The camera head of a rover turns on a ball bearing, driven by a servo underneath. This part links the servo's disc, the bearing and the head's turret. One is made a year.

Datum: top of the servo's disc, measured upward on the pan axis.
- Servo disc: 20 across, four tapped M3 holes on a 14 mm circle. In its middle stands a screw head, 5.6 across and 2.4 high.
- 6805 bearing: bore 25, inner ring 28.8 across, from 1.6 to 8.6.
- Clamping collar: bore 25.1, from 8.6 to 12.1.
- Turret: its seat lies at 12.1. Four M3 screws come down through it into the disc.
- The servo turns with up to 2.5 N m.
- People lift the rover by its head: 64 N upward, which must reach the bearing and not the servo.

The upward pull decides the shape. A flange under the bearing's inner ring catches it, so the hub cannot be drawn up through the bearing and the servo's spline sees little but torque. The flange is 1.6 mm thick, which fills the gap between disc and bearing. At 28.5 across it stays inside the inner ring's 28.8 and never rubs on the outer ring.

Above it the hub is 25.01 mm, a light press in the bearing, and runs on through the collar to 11.9, which is 0.2 mm short of the turret's seat. Bearing and collar together are 7 + 3.5 = 10.5 mm high, but a 6805 may be up to 0.12 mm narrower than 7. On a hub as high as both, the turret would then land on the hub, and collar and inner ring would stay unclamped. At 10.3 mm above its flange, the hub stays 0.2 - 0.12 = 0.08 mm clear of the turret even with the narrowest bearing. With that, four 3.2 mm holes on the 14 mm circle let the screws draw turret, collar, inner ring and flange together. At 2.5 N m each screw carries 2,500/(7 × 4) = 89 N sideways, which is little for M3.

A 7 mm hole in the middle clears the servo's screw head. I turn the hub from 6061 with flange and journal in one setting, so that the bearing sits square, and drill the four holes in a jig.

CAD program (CadQuery, mm):

```python
"""Pan hub."""

import cadquery as cq

CLEAR = 3.2
BEARING_FIT = 0.01
BEARINGS = {"684": (4, 5.6, 9, 4), "688": (8, 10.6, 16, 5), "6800": (10, 12.9, 19, 5), "6805": (25, 28.8, 37, 7)}  # bore, inner ring, outside, width
TURRET_GAP = 0.5
HUB_HOLE = 7
HORN_PCD = 14
HUB_FLANGE_D = 28.5
HUB_FLANGE_T = 1.6
HUB_SPIGOT = 1
HUB_SHORT = 0.2  # the hub ends this far below the turret's seat, so that a narrow bearing is clamped too
RETAINER_T = 2
HUB_EDGE = 0.2

HUB_SEAT_TOP = HUB_FLANGE_T + BEARINGS["6805"][3]
HUB_TOP = HUB_SEAT_TOP + RETAINER_T + TURRET_GAP


def make_pan_hub():
    return (
        cq.Workplane("XY")
        .circle(HUB_FLANGE_D / 2)
        .extrude(HUB_FLANGE_T)
        .edges("%CIRCLE")
        .chamfer(HUB_EDGE)
        .faces(">Z")
        .workplane()
        .circle((BEARINGS["6805"][0] + BEARING_FIT) / 2)
        .extrude(HUB_TOP + HUB_SPIGOT - HUB_SHORT - HUB_FLANGE_T)
        .faces(">Z")
        .edges()
        .chamfer(HUB_EDGE)
        .faces(">Z")
        .workplane()
        .hole(HUB_HOLE)
        .polarArray(HORN_PCD / 2, 45, 360, 4)
        .hole(CLEAR)
    )


result = make_pan_hub()
```
